This is the body of an 80 mm servo motor. It holds the stator, joins two end pieces and leads heat away. Datum: axis and front end; y points to the cable outlet, angles run from x.

- End pieces seat at 0 and 89 mm. Each has a 75.97 mm spigot, 4.5 mm long with an O-ring, four M4 screws on an 83 mm circle from 31.5°, and a 2 mm dowel on an 81 mm circle at 67°.
- Stator: steel ring 76.09 ± 0.015 mm, from 22 to 64 mm, 7.1 N m peak, 95 °C. A 3 mm pin at 61.5 mm, on the y side, enters its rim. Resin is poured behind it.
- Outlet box: flat seat at y = 41.2, M3 screws at x ±14, 71 mm. Earth screw M3 at x 12, 82.8 mm. A 13 × 6.4 mm collar passes inward at 80.2 mm.
- M5 bolts with 8.5 mm heads pass outside, on a 90 mm circle at 45°.
- 60,000 a year.

Everything but the bore and holes is the same along the whole length, so I extrude the section in 6063-T6, saw it and anodise it. One chucking bores it through, which keeps both spigots and the stator in line.

The bore is 76 K6, so the stator is 0.07 to 0.12 mm tight when cold. At 95 °C aluminium has outgrown steel by 0.065 mm and as little as 0.005 mm is left. The pin therefore takes the torque, 7.1 / 0.038 = 187 N. A 0.5 mm shoulder stops the stator at 22 mm, and a shallow groove behind it keys the resin.

Corner channels with a 7 mm radius leave 4.6 mm from each bolt's axis, enough for a head of 4.25 mm radius. The lobes beside them hold the M4 threads, 9 mm deep, with 1.5 mm of wall to the bore. The flats are 2 mm thick at their middle. A raised strip 37 mm wide seats the box and gives its screws nearly 6 mm of metal. Fine ribs run along the other three sides.

CAD program (CadQuery, mm):

```python
"""Housing, with z = 0 at its front end.

HOUSING_AT, BRACKET_AT, STACK_AT, STATOR_PIN_AT, LOCK_AT, BOX_AT, WAY_AT and EARTH_AT run from the motor's mounting face, 10 mm ahead of that end.
"""

import math
import cadquery as cq

FRAME = 80
PLATE = 8
HOUSING_AT = 10
BRACKET_AT = 99
LAND, LAND_R, CHANNEL_R = 53, 4.5, 7  # four lands, with corner channels for the bolts between them
DECK_Y, DECK_W, DECK_FOOT = 41.2, 37, 42  # the raised strip that carries the outlets
GROOVES, BAND_AT, GROOVE_PITCH, GROOVE_W, GROOVE_DEPTH = 8, 18.6, 0.75, 0.7, 0.1
TIE_CIRCLE, TIE_ANGLE = 83, 31.5  # the M4 screws at both ends
COVER_CIRCLE = 81
DOWEL_ANGLE = 67
DOWEL_D, DOWEL_L, DOWEL_OUT = 2, 8, 2
BORE = 76  # K6
SPIGOT_L = 4.5
THREAD = {2.5: (0.45, 2.05), 3: (0.5, 2.5), 4: (0.7, 3.3), 5: (0.8, 4.2)}  # pitch, tap drill
TIE_THREAD = 9
STACK_AT = 32
STATOR_PIN_D = 3
STATOR_PIN_AT = 71.5
LOCK_AT = 77
BOX_AT = 68.5
BOX_SCREW_AT = 12.5
BOX_SCREW_X = 14
WAY_AT = 90.2
WAY_L = 13
WAY_W = 6.4
EARTH_X = 12
EARTH_AT = 92.8
HOUSING_L = BRACKET_AT - HOUSING_AT
FLIP = cq.Location((0, 0, 0), (1, 0, 0), 180)


def tan(angle):
    return math.tan(math.radians(angle))


def polar(radius, angle):
    return radius * math.cos(math.radians(angle)), radius * math.sin(math.radians(angle))


def spaced(circle, count, first):
    return [polar(circle / 2, first + k * 360 / count) for k in range(count)]


def revolved(corners):
    """A body about z from its half section (radius, z)."""
    return cq.Workplane("XZ").polyline(corners).close().revolve(360, (0, 0, 0), (0, 1, 0))


def drilled(d, depth):
    """A blind hole toward -z, with the drill's point."""
    return revolved([(0, 0), (d / 2, 0), (d / 2, -depth), (0, -depth - d / 2 / tan(59))])


def tapped(d, depth):
    """A blind thread toward -z, drilled three pitches deeper."""
    pitch, core = THREAD[d]
    floor = depth + 3 * pitch
    return revolved([(0, 0), (d / 2, 0), (d / 2, -depth), (core / 2, -depth), (core / 2, -floor), (0, -floor - core / 2 / tan(59))])


TIES = spaced(TIE_CIRCLE, 4, TIE_ANGLE)
DOWEL = polar(COVER_CIRCLE / 2, DOWEL_ANGLE)
DECK_SCREWS = [(-BOX_SCREW_X, BOX_AT + BOX_SCREW_AT), (BOX_SCREW_X, BOX_AT + BOX_SCREW_AT), (EARTH_X, EARTH_AT)]
DECK = [(DECK_FOOT / 2, FRAME / 2), (DECK_W / 2, DECK_Y), (-DECK_W / 2, DECK_Y), (-DECK_FOOT / 2, FRAME / 2)]
STATOR_STOP = STACK_AT - HOUSING_AT
LOCK_GROOVE = [(BORE / 2 + depth, LOCK_AT - HOUSING_AT + z) for depth, z in ((0, 2), (0.3, 1), (0.3, -1), (0, -2))]  # the resin fills it and locks the stator in
HOUSING_BORE = [(BORE / 2 + 0.3, HOUSING_L), (BORE / 2, HOUSING_L - 0.8), *LOCK_GROOVE,
                (BORE / 2, STATOR_STOP + 1.4), (BORE / 2 + 0.3, STATOR_STOP + 0.5), (BORE / 2 + 0.3, STATOR_STOP),
                (BORE / 2 - 0.5, STATOR_STOP), (BORE / 2 - 0.5, SPIGOT_L + 3), (BORE / 2, SPIGOT_L + 1), (BORE / 2, 0.8), (BORE / 2 + 0.3, 0)]


def rib_groove():
    """The groove between two rounded ribs, in a land that faces +x."""
    half = GROOVE_W / 2
    radius = (half**2 + GROOVE_DEPTH**2) / (2 * GROOVE_DEPTH)
    x, y = polar(radius, math.degrees(math.asin(half / radius)) / 2)
    return (
        cq.Workplane("XY")
        .moveTo(0, half)
        .threePointArc((x - radius, half - y), (-GROOVE_DEPTH, 0))
        .threePointArc((x - radius, y - half), (0, -half))
        .lineTo(1, -half)
        .lineTo(1, half)
        .close()
        .extrude(HOUSING_L)
    )


def housing_body():
    """The extruded section, with two bands of fine ribs on each side and underneath."""
    body = (
        cq.Workplane("XY")
        .rect(FRAME, LAND)
        .extrude(HOUSING_L)
        .union(cq.Workplane("XY").rect(LAND, FRAME).extrude(HOUSING_L))
        .edges("|Z and (>X or <X or >Y or <Y)")
        .fillet(LAND_R)
        .edges(cq.selectors.BoxSelector((-LAND / 2 - 1, -LAND / 2 - 1, -1), (LAND / 2 + 1, LAND / 2 + 1, HOUSING_L + 1)))
        .fillet(CHANNEL_R)
        .union(cq.Workplane("XY").polyline(DECK).close().extrude(HOUSING_L))
    )
    groove = rib_groove().val()
    places = [(FRAME / 2, band + (k - (GROOVES - 1) / 2) * GROOVE_PITCH) for band in (-BAND_AT, BAND_AT) for k in range(GROOVES)]
    grooves = cq.Workplane("XY").pushPoints(places).eachpoint(lambda at: groove.moved(at))
    for angle in (0, 180, 270):
        body = body.cut(grooves.rotate((0, 0, 0), (0, 0, 1), angle))
    return body


housing = housing_body().cut(revolved([(0, HOUSING_L), *HOUSING_BORE, (0, 0)]))

tie_hole = tapped(4, TIE_THREAD).val()
dowel_hole = drilled(DOWEL_D, DOWEL_L - DOWEL_OUT + 1).val()
for end in (FLIP, cq.Location((0, 0, HOUSING_L))):
    housing = housing.cut(cq.Workplane("XY").pushPoints(TIES).eachpoint(lambda at: tie_hole.moved(at * end)))
    housing = housing.cut(cq.Workplane("XY").pushPoints([DOWEL]).eachpoint(lambda at: dowel_hole.moved(at * end)))

outlets = (
    cq.Workplane("XZ", origin=(0, DECK_Y, -HOUSING_AT))
    .pushPoints([(0, WAY_AT)])
    .slot2D(WAY_L, WAY_W)
    .pushPoints(DECK_SCREWS)
    .circle(3 / 2)
    .pushPoints([(0, STATOR_PIN_AT)])
    .circle(STATOR_PIN_D / 2)
    .extrude(PLATE)
)
housing = housing.cut(outlets)

result = housing
```
